- Joins a sloping cable duct to the end of a tray arm and lets the cables through.
- Datum: middle of the arm's top edge, on its end face.
- The arm is a 30 x 30 mm steel tube, below the datum.
- The duct is a 100 x 50 x 2 mm steel tube. It falls away at 45 degrees; its axis arrives just in front of the end face, 8 mm above the datum.
- Behind the face a cable tray lies on the arm, with a floor 1.5 mm thick.
- Four lines pass side by side, 10 to 18 mm thick, at 22 mm pitch.
- Load: the duct's few kilograms and an occasional kick.
- Ten a year.

Cut at 45 degrees, the duct's end is 100 wide and 50 / cos 45 = 71 mm high. A plate of 112 x 86 mm leaves 6 to 8 mm round it for a fillet weld.

The arm's end must be welded to the same plate, so the window can't take the duct's full opening. It starts 2 mm above the arm, just over the tray's floor, and ends level with the duct's upper inside. That makes it 96 x 38 mm: as wide as the duct inside, and high enough for the 18 mm line.

The plate is 6.35 mm S235, cut by laser in one pass with rounded corners. Tumbling takes the sharp edge off the window, where cables are drawn through.

CAD program (CadQuery, mm):

```python
"""Duct flange. Its origin is the middle of the face that lies on the arm's end, 8 mm above the brief's datum; y is up, z points toward the duct."""

import cadquery as cq

T_BRACKET = 6.35
DUCT_FLANGE, DUCT_WINDOW = (112, 86), (96, (-6, 32))

bottom, top = DUCT_WINDOW[1]

window = (
    cq.Workplane("XY")
    .center(0, (bottom + top) / 2)
    .rect(DUCT_WINDOW[0], top - bottom)
    .extrude(T_BRACKET)
    .edges("|Z")
    .fillet(3)
)

flange = (
    cq.Workplane("XY")
    .rect(*DUCT_FLANGE)
    .extrude(T_BRACKET)
    .edges("|Z")
    .fillet(5)
    .cut(window)
)

result = flange
```
